- Two jobs on a hand-tilted cradle: keep a pinion on its shaft, and stop the tilt at both ends.
- Datum is the pinion's free end face. Its bore is 20 mm with a 0.5 mm chamfer, its tooth tips 57 mm across. The shaft ends 4 mm inside this face and has an M6 thread.
- The toothed sector's side lies 2.5 mm behind the datum.
- Flat stop tabs on the sector reach 6.5 mm past the datum. They must come to rest at least 3 mm clear of the pinion's tips.
- A tab strikes with 3.1 kN, square to the shaft.
- Greasy, dusty surroundings; 60 a year.

A round stop meets the tab in the same way at any angle of the pinion, so the disc needs no keying. It is turned from C45 bar and parted off.

The diameter is 64 mm against tips of 57 mm. A tab therefore lands on the disc while still 3.5 mm from the teeth, which are hard and would chip.

At 6 mm thick, the disc lies wholly under the tab's 6.5 mm overhang.

The blow must not bend the M6 screw. A pilot of 19.9 mm, 3 mm long, enters the pinion's bore and takes it. Between the chamfers 2 mm of it bears: 3,100 N over 19.9 × 2 mm is about 78 MPa. The pilot stops 1 mm short of the shaft, so the screw clamps disc against pinion and pinion against the shaft's shoulder. Its hole is 6.6 mm.

The part in build123d (millimetres):

```python
"""Stop disc."""

from build123d import *

PINION_BORE = 20
STOP_D, STOP_T, STOP_PILOT = 64, 6, 3  # disc on the pinion that the tabs meet
CLEAR = {5: 5.5, 6: 6.6, 8: 9, 10: 11}  # ISO 273 medium


def section(points):
    """Half a section through a round piece: (diameter, height) corners."""
    with BuildSketch(Plane.XZ) as half:
        Polygon(*[(d / 2, z) for d, z in points], align=None)
    return half.sketch


STOP_DISC = [(PINION_BORE - 1.1, -STOP_PILOT), (PINION_BORE - 0.1, 0.5 - STOP_PILOT), (PINION_BORE - 0.1, 0), (STOP_D, 0), (STOP_D, STOP_T - 0.5),
             (STOP_D - 1, STOP_T)]

with BuildPart() as disc:
    revolve(section([(CLEAR[6], -STOP_PILOT), *STOP_DISC, (CLEAR[6], STOP_T)]), axis=Axis.Z)

result = disc.part
```
